Twelve separately wound teeth form the stator of a 5000 rpm servo motor. Each is a 76 mm stack: a separate end sheet at the bottom and, on it, 216 of the sheets wanted here, some 26 million a year.

- Each sheet fills 30° between the 40 mm bore and an aluminium housing bored 80 mm, which must grip it up to 100 °C.
- Flux: 0.63 mWb per tooth at 333 Hz; losses must stay low.
- Winding space beside the tooth: 27 turns of 1.28 mm wire in four nested layers, the longest of ten turns, over 0.25 mm paper.
- Neighbouring teeth must hold together as a ring before they enter the housing.
- A stack must hold together while it is wound.
- End insulators plug in with two 1.5 mm pegs, 37.4 mm from the shaft's axis and 4.4 mm either side of the tooth's middle.
- A 3 mm pin in the housing reaches in to 39 mm radius and sets the ring's angle.

At 333 Hz thin sheet pays, since eddy loss grows with thickness squared, so I take 0.35 mm M270-35A. Only a progressive die makes such numbers. It also half-shears two 2 mm pegs, 0.2 mm deep, into the sheet below with 0.02 mm of grip. The end sheet has through holes in place of pegs and so parts from the stack before it: finished stacks leave the press.

The tooth is 5.6 mm wide: 0.63 mWb over 5.6 × 76 mm, 97 % iron, is 1.53 T. Between shoe and yoke lie 13.7 mm, room for ten turns at 1.28 mm. The 9 mm shoe leaves a 1.4 mm slot mouth, which is possible because each tooth is wound before it meets its neighbour.

A round dovetail on one flank enters a socket in the next, with 0.02 mm of play all round. The back is cut to 80.1 mm for the shrink fit; 0.07 mm of that is lost at 100 °C. A groove 3.1 mm wide takes the housing's pin and serves the winder as a grip. The insulator's holes are 1.6 mm.

The model, in OpenSCAD:

```openscad
// Lamination. Two half-sheared pegs lock it into the sheet below as the die stacks it.

$fn = 96;

STATOR_GRIP = 0.1;
TEETH = 12;
SHEET_T = 0.35;
STATOR_BORE = 40;
STATOR_D = 80;
TOOTH_W = 5.6;
SHOE_W = 9;
SHOE_X = 21.3;
YOKE_X = 35;
SLOT_R = 0.5;
DOVETAIL_R = 0.8;
DOVETAIL_AT = 38.1;
DOVETAIL_OUT = 0.55;
DOVETAIL_PLAY = 0.02;
// the winder holds a stack by it, and the housing's pin enters one
BACK_GROOVE_W = 3.1;
BACK_GROOVE_X = 38.8;
BACK_GROOVE_R = 0.25;
INTERLOCKS = [[24.5, 0], [31.5, 0]];
INTERLOCK_D = 2;
INTERLOCK_H = 0.2;
INTERLOCK_GRIP = 0.02;
PEG_X = 37.4;
PEG_Y = 4.4;
PEG_HOLE = 1.6;
PEGS = [[PEG_X, PEG_Y], [PEG_X, -PEG_Y]];
TOOTH_ANGLE = 360 / TEETH;
eps = 0.01;

function arc(r, from, to, steps = 48) =
    [for (i = [0:steps]) let (a = from + (to - from) * i / steps) r * [cos(a), sin(a)]];

// Rounds the outer corners of a profile.
module rounded(r) {
    offset(r = r) offset(delta = -r) children();
}

// Part of a ring, symmetric about x.
module sector(inner_r, outer_r, angle) {
    polygon(concat(
        arc(outer_r, -angle / 2, angle / 2),
        arc(inner_r, angle / 2, -angle / 2)
    ));
}

// The space for the winding, on the +y side of the tooth.
module slot() {
    t = TOOTH_W / 2;
    s = SHOE_W / 2;
    far = STATOR_D / 2;
    rounded(SLOT_R)
        polygon([[0, s], [SHOE_X, s], [SHOE_X, t], [YOKE_X, t], [YOKE_X, far], [0, far]]);
}

// One tooth with its piece of yoke: a round dovetail on one flank, its socket in the other, and a groove in the back.
module lamination_face() {
    half = TOOTH_ANGLE / 2;
    difference() {
        union() {
            difference() {
                sector(STATOR_BORE / 2, (STATOR_D + STATOR_GRIP) / 2, TOOTH_ANGLE);
                slot();
                mirror([0, 1]) slot();
                rounded(BACK_GROOVE_R)
                    translate([BACK_GROOVE_X, -BACK_GROOVE_W / 2])
                        square([STATOR_D / 2 + 1 - BACK_GROOVE_X, BACK_GROOVE_W]);
            }
            rotate(half) translate([DOVETAIL_AT, DOVETAIL_OUT])
                circle(DOVETAIL_R - DOVETAIL_PLAY);
        }
        rotate(-half) translate([DOVETAIL_AT, DOVETAIL_OUT])
            circle(DOVETAIL_R);
        for (spot = PEGS)
            translate(spot) circle(d = PEG_HOLE);
    }
}

module lamination() {
    difference() {
        union() {
            linear_extrude(SHEET_T) lamination_face();
            for (spot = INTERLOCKS)
                translate([spot.x, spot.y, -INTERLOCK_H])
                    cylinder(d = INTERLOCK_D + INTERLOCK_GRIP, h = INTERLOCK_H + eps);
        }
        for (spot = INTERLOCKS)
            translate([spot.x, spot.y, SHEET_T - INTERLOCK_H])
                cylinder(d = INTERLOCK_D, h = INTERLOCK_H + eps);
    }
}

lamination();
```
